- Job: the upper edge of a sheet-steel connection box, on which a removable lid seals against dust.
- Datum: middle of the box's open front, which stands against a machine base.
- Box: 220 deep; 453 wide from the back to 62 behind the front, then narrowing to 352 at the front. Its wall is 3 mm sheet, and the rim is welded onto it.
- Lid: pressed down by four M6 screws, at 209 back and 120 to either side, and at 123 back and 215 to either side. Two more screws hold it to the base in front.
- Gasket: 2 mm rubber, squeezed to 1.6.
- Fitters reach in from above to the connectors' nuts, and open the lid many times.
- Yearly need: 1,200.

Three millimetres of sheet would give an M6 screw three turns of thread, too few for a lid that is opened often. A separate ring of 6.35 mm plate gives six, without nuts that could fall into the box.

It is laser-cut from mild steel, which welds to the box without trouble, and tapped. The outside follows the box. The ring is 20 mm wide at the back and 21.5 along the sides: a 6 mm thread with at least 6 mm of steel either side of it, and a broad seat for the gasket. The front bar is 33 mm wide and ties the box's open ends together.

That leaves a mouth 410 mm wide and 167 mm deep, enough for both hands. Its corners are rounded to 8 mm.

CAD program (CadQuery, mm):

```python
"""Connector rim. x points to the front and z up; the origin lies 377 in front of the datum, level with the rim's underside."""

import cadquery as cq

SHEET = 3.04

BASE_HALF = (377, 360)
BOX_REAR = -597
BOX_HALF = 225
BOX_KNEE = -440
BOX_NECK = 175
BOX_RIM = 6.35
RIM_WIDE = 20
BOX_EDGE = [(BOX_REAR, -BOX_HALF - SHEET / 2), (BOX_KNEE + 1, -BOX_HALF - SHEET / 2), (-BASE_HALF[0], -BOX_NECK - 1)]
BOX_MOUTH = [(BOX_REAR + RIM_WIDE, RIM_WIDE - BOX_HALF), (BOX_KNEE - 6, RIM_WIDE - BOX_HALF), (-410, -BOX_NECK)]
RIM_BOLTS = [(BOX_REAR + 11, -120), (BOX_REAR + 11, 120), (-500, 10 - BOX_HALF), (-500, BOX_HALF - 10)]
RIM_BOLT_D = 6


def both_halves(half):
    return half + [(x, -y) for x, y in reversed(half)]


mouth = (
    cq.Workplane("XY")
    .polyline(both_halves(BOX_MOUTH))
    .close()
    .extrude(BOX_RIM)
    .edges("|Z")
    .fillet(8)
)

result = (
    cq.Workplane("XY")
    .polyline(both_halves(BOX_EDGE))
    .close()
    .extrude(BOX_RIM)
    .edges("|Z")
    .fillet(2 * SHEET)
    .cut(mouth)
    .faces(">Z")
    .workplane(origin=(0, 0, 0))
    .pushPoints(RIM_BOLTS)
    .hole(RIM_BOLT_D)
)
```
